On the head face of a locking clamp, fitters knock a plunger inwards with a 6 mm pin punch to free the arm. This bush guides that plunger and is also the stop for the clamp's clevis. Taking the head face as zero, the clevis must stop at 13.74 mm inside; its two flat cheeks begin 4 mm from the axis. The aluminium wall is 13.2 mm thick and split along the axis, so it can be recessed to hold the bush. The plunger has a 6.9 mm head, 3.5 mm long, which carries an O-ring and rests with its outer face 9 mm outside. It may travel 14.5 mm. Its stem is 4.5 mm across and ends in a 7 mm clip 12.4 mm inside. The clevis presses with 3.3 kN. Weld spatter and damp reach the outside. 2,000 are needed yearly.

The bush stands out among spatter and damp, so I turn it from stainless 303 and passivate it.

A 17 mm flange, 4.28 mm thick, sits 4 mm deep in the split wall and holds the bush both ways. Outward thrust spreads over about 93 mm² of aluminium, or 3,300 / 93 = 35 MPa. The 13.94 mm nose ends at 13.74 mm, half a millimetre proud of the wall, so the clevis meets steel first. The cheeks touch it on roughly 37 mm², about 90 MPa.

The 7 mm bore admits the punch and seals on the plunger's O-ring. It starts 9.5 mm outside, which sinks the plunger 0.5 mm. Its floor lies 9.0 mm inside, exactly where the plunger's head arrives after 14.5 mm, and 3 mm of steel takes the blow. A 4.7 mm hole passes the stem, and a 7.5 mm recess in the nose hides the clip.

The part in CadQuery (millimetres):

```python
"""Release bush. Its flange lies deep in the head's wall, and its nose is the clevis's stop."""

import math
import cadquery as cq

LEAD_IN = 0.4  # chamfer on the outer edges of the flange and the nose
SHAFT_Y, SHAFT_Z, ROD_Z = 54, 25, 61
CRANK = 28
LINK = ROD_Z - SHAFT_Z
OVER_CENTRE = 2
EYE_R = 10.5
CRANK_PIN_Z = ROD_Z - LINK * math.cos(math.radians(OVER_CENTRE))
CRANK_LEAN = math.degrees(math.asin((CRANK_PIN_Z - SHAFT_Z) / CRANK))
CRANK_PIN_Y = SHAFT_Y - CRANK * math.cos(math.radians(CRANK_LEAN))
CLEVIS_PIN_Y = CRANK_PIN_Y - LINK * math.sin(math.radians(OVER_CENTRE))
CLEVIS_NOSE = 11
BUSH_D, BUSH_CHAMFER, BUSH_MOUTH = 12, 0.7, 7
BUSH_OUT, BUSH_FLANGE_D, BUSH_FLANGE_Y, BUSH_FLANGE_W, BUSH_NOSE_D, BUSH_STEM_HOLE, BUSH_PLAY = 9.5, 17, 4, 4.4, 14, 4.7, 0.06
PLUNGER_HEAD = 3.5
PLUNGER_SINK = 0.5
RELEASE = 14.5
RELEASE_PLAY = 0.4
CLIP_T = 0.6
CLIP_ROOM_D = 7.5
CLIP_END = 1.2
BUSH_END, PLUNGER_Y, PLUNGER_END = CLEVIS_PIN_Y - CLEVIS_NOSE, PLUNGER_SINK - BUSH_OUT, CLEVIS_PIN_Y - EYE_R - 0.02
BUSH_FLOOR = PLUNGER_Y + PLUNGER_HEAD + RELEASE
CLIP_Y = PLUNGER_END - CLIP_END - CLIP_T

seat, nose, flange = (BUSH_D - BUSH_PLAY) / 2, (BUSH_NOSE_D - BUSH_PLAY) / 2, BUSH_FLANGE_D / 2
start, end = BUSH_FLANGE_Y, BUSH_FLANGE_Y + BUSH_FLANGE_W - 2 * BUSH_PLAY

result = (
    cq.Workplane("XZ")
    .polyline([
        (0, -BUSH_OUT), (seat - BUSH_CHAMFER, -BUSH_OUT), (seat, BUSH_CHAMFER - BUSH_OUT), (seat, start),
        (flange - LEAD_IN, start), (flange, start + LEAD_IN), (flange, end - LEAD_IN), (flange - LEAD_IN, end),
        (nose, end), (nose, BUSH_END - LEAD_IN), (nose - LEAD_IN, BUSH_END), (0, BUSH_END),
    ])
    .close()
    .revolve(360, (0, 0, 0), (0, 1, 0))
    .faces(">Z").workplane()
    .cboreHole(BUSH_STEM_HOLE, CLIP_ROOM_D, BUSH_END - CLIP_Y + RELEASE_PLAY)
    .faces("<Z").workplane()
    .hole(BUSH_MOUTH, BUSH_OUT + BUSH_FLOOR)
    .faces("<Z").edges(cq.selectors.RadiusNthSelector(0))
    .chamfer(BUSH_CHAMFER)
)
```
